- Carries the preload of an M5 screw past a nylon moulding, which would otherwise creep and let the joint loosen.
- Datum: the face of an aluminium tang, on which it stands.
- The nylon is 4.5 mm thick over the tang, with an 8.2 mm hole. Above that is a round recess at least 14.6 mm across.
- An M5 lock nut, 8 mm across its flats, bears on its outer end.
- Screw tightened to 3 N m, about 3 kN. The moulding tries to lift off with up to 530 N at one screw.
- Worn outdoors, in rain and sweat.
- 1,200 a year.

Preload has to go from nut to tang through metal, and the nylon only needs holding down. That gives a shank with a flange, turned from 303 stainless bar, which cuts freely and needs no plating against rain.

The shank is 8 mm across and 4.5 mm long, the same as the nylon's thickness. With a 5.5 mm bore and a 0.3 mm chamfer, its end still has 19.2 mm² on the tang: 3,000 N / 19.2 mm² = 156 MPa. The chamfer also leads it into the 8.2 mm hole.

The flange is 14 mm across, as wide as the recess allows with play, and 1.5 mm thick. It covers 101 mm² of nylon, so 530 N of lift presses with about 5 MPa.

The model, in build123d:

```python
"""Horn compression limiter. The underside of its flange is at z = 0, and the tang's face at z = -4.5."""

from build123d import *

M4, M5, M6 = 4, 5, 6
CLEAR = {M4: 4.5, M5: 5.5, M6: 6.2}
HORN_LIMITER = (8, 4.5)
LIMITER_FLANGE_D, LIMITER_FLANGE, LIMITER_CHAMFER = 14, 1.5, 0.3
UP = (Align.CENTER, Align.CENTER, Align.MIN)
DOWN = (Align.CENTER, Align.CENTER, Align.MAX)


def limiter(across, length):
    """Its shank stands on the tang, and its flange holds the moulding down."""
    with BuildPart(mode=Mode.PRIVATE) as collar:
        Cylinder(across / 2, length, align=DOWN)
        chamfer(collar.edges().sort_by(Axis.Z)[0], LIMITER_CHAMFER)
        Cylinder(LIMITER_FLANGE_D / 2, LIMITER_FLANGE, align=UP)
        Hole(CLEAR[M5] / 2)
    return collar.part


result = limiter(*HORN_LIMITER)
```
